In the left rear corner of our desktop engraver, leads climb the inside of the side plate in plain view, next to the end of the hood's pivot. Please design what hides them.

Measure x from the plate's inner face, y from the machine's front, z from the bench.
- The plate is 10 mm aluminium and may be drilled. The machine's back is at y 391.
- The floor below ends at z 103.5 behind y 333 and at z 102 in front of it; a wall above starts at z 199, and the moving head passes over the corner at that height. Leads enter from below and leave upward.
- The pivot's nut and stud stand 15 mm out of the plate at y 318, z 172.
- A flat cable rises at y 370 and fills x 2 to 22.5.
- Two thin wires rise at x 13, y 298 and leave toward the front at z 163.5.
- Keep within x 40 and behind y 275.

It carries no load beyond a knock from a hand. Indoors, with metal chips about. 400 a year.

This is a cover with open ends, so a folded channel does it: 1.5 mm steel DC01, laser cut, two bends, powder coated. At 400 a year that needs no tool.

The flat cable sets the depth. It reaches x 22.5, and a channel 25 mm deep leaves 23.5 mm inside, which also clears the 15 mm pivot. The channel runs from y 285 to the back at y 391, so its two flanges close the front and the rear. From z 104 to 198 it stands 0.5 mm off the floor behind y 333, 2 mm off the lower floor in front, and 1 mm below the wall.

Three 4.2 mm holes in the long face take press-in standoffs that reach to the side plate. Screws come through the plate from outside. The holes lie at z 116, 130 and 144, below the pivot, and at y 309 and 360, clear of the flat cable.

A 10 mm hole in the front flange, at x 13 and z 163.5, takes a rubber grommet for the two wires.

The part in build123d (millimetres):

```python
"""Cable duct. Here x counts from the machine's middle, so the plate's inner face lies at x -185; y and z are as in the brief."""

import math
from build123d import *

RIGHT = (1, 0, 0)
FRONT = (0, -1, 0)
BACK = (0, 1, 0)
SHEET, BEND_R = 1.5, 1.5
HALF = 185
DEPTH = 391
GROMMETS, GROMMET_HOLE = [(-172, 298), (172, 298)], 10  # x, y where leads rise through the floor, in this corner and in the opposite one
DUCT_DEPTH = 25
DUCT_Y = 285
DUCT_Z = (104, 198)
AXIS_Z = 158.5
GAUGE_LEAD = (GROMMETS[0][0] + HALF, 23, 5)
A_EYE_Z = -23
CLINCH = {3: (4.2, 6.3, 1.5), 4: (5.4, 7.9, 2)}  # shank, body, height


def seat(point, way, across=None):
    """A place whose z points along way."""
    return Location(Plane(point, x_dir=across or (BACK if abs(way[0]) == 1 else RIGHT), z_dir=way))


def outline(corners, mode=Mode.ADD):
    """A polygon in the open sketch; a third number rounds that corner."""
    with BuildSketch() as shape:
        Polygon(*[c[:2] for c in corners], align=None)
        for x, y, radius in (c for c in corners if len(c) > 2):
            fillet(shape.vertices().sort_by_distance((x, y, 0))[0], radius)
    add(shape.sketch, mode=mode)


def bent(line, thickness=SHEET, radius=BEND_R):
    """The corners of a folded section: one face follows line, and the metal lies to its left."""
    points = [Vector(*p) for p in line]
    ways = [(b - a).normalized() for a, b in zip(points, points[1:])]
    near, far = [], []
    for point, before, after in zip(points, ways[:1] + ways, ways + ways[-1:]):
        inward = Vector(-before.Y - after.Y, before.X + after.X) / (1 + before.dot(after))
        turn = before.cross(after).Z
        radii = ((), ()) if abs(turn) < 1e-6 else ((radius + thickness,), (radius,))[::1 if turn > 0 else -1]
        near.append((point.X, point.Y, *radii[0]))
        far.append((point.X + inward.X * thickness, point.Y + inward.Y * thickness, *radii[1]))
    return near + far[::-1]


def turned(profile, places=(Location(),), mode=Mode.ADD):
    """Revolves corners (diameter, height) about z, at each place."""
    with BuildPart() as solid:
        with BuildSketch(Plane.XZ):
            outline([(c[0] / 2, *c[1:]) for c in profile])
        revolve(axis=Axis.Z)
    with Locations(*places):
        add(solid.part, mode=mode)


def hole(places, *steps, lead=0, point=False):
    """A stepped hole from each place downward; each step is (diameter, depth reached)."""
    first, (last, floor) = steps[0][0], steps[-1]
    profile, top = [(0, 0)] + ([(first + 2 * lead, 0)] if lead else []), lead
    for d, depth in steps:
        profile += [(d, -top), (d, -depth)]
        top = depth
    turned(profile + [(0, -floor - point * last / 2 / math.tan(math.radians(59)))], places, Mode.SUBTRACT)


def facing(way, points):
    return [seat(p, way) for p in points]


DUCT_POSTS = [(309, 116), (309, 144), (360, 130)]
DUCT_EYES = facing(FRONT, [(x, DUCT_Y, AXIS_Z + z) for (x, _), z in zip(GROMMETS, (GAUGE_LEAD[2], A_EYE_Z))])
side = -1
end = DEPTH
posts = DUCT_POSTS

wall, face = side * HALF, side * (HALF - DUCT_DEPTH)
with BuildPart() as cover:
    with BuildSketch(Plane.XY.offset(DUCT_Z[0])):
        outline(bent([(wall, end), (face, end), (face, DUCT_Y), (wall, DUCT_Y)][::side]))
    extrude(amount=DUCT_Z[1] - DUCT_Z[0])
    hole(facing((-side, 0, 0), [(face, *p) for p in posts]), (CLINCH[3][0], SHEET))
    hole(DUCT_EYES, (GROMMET_HOLE, SHEET))

result = cover.part
```
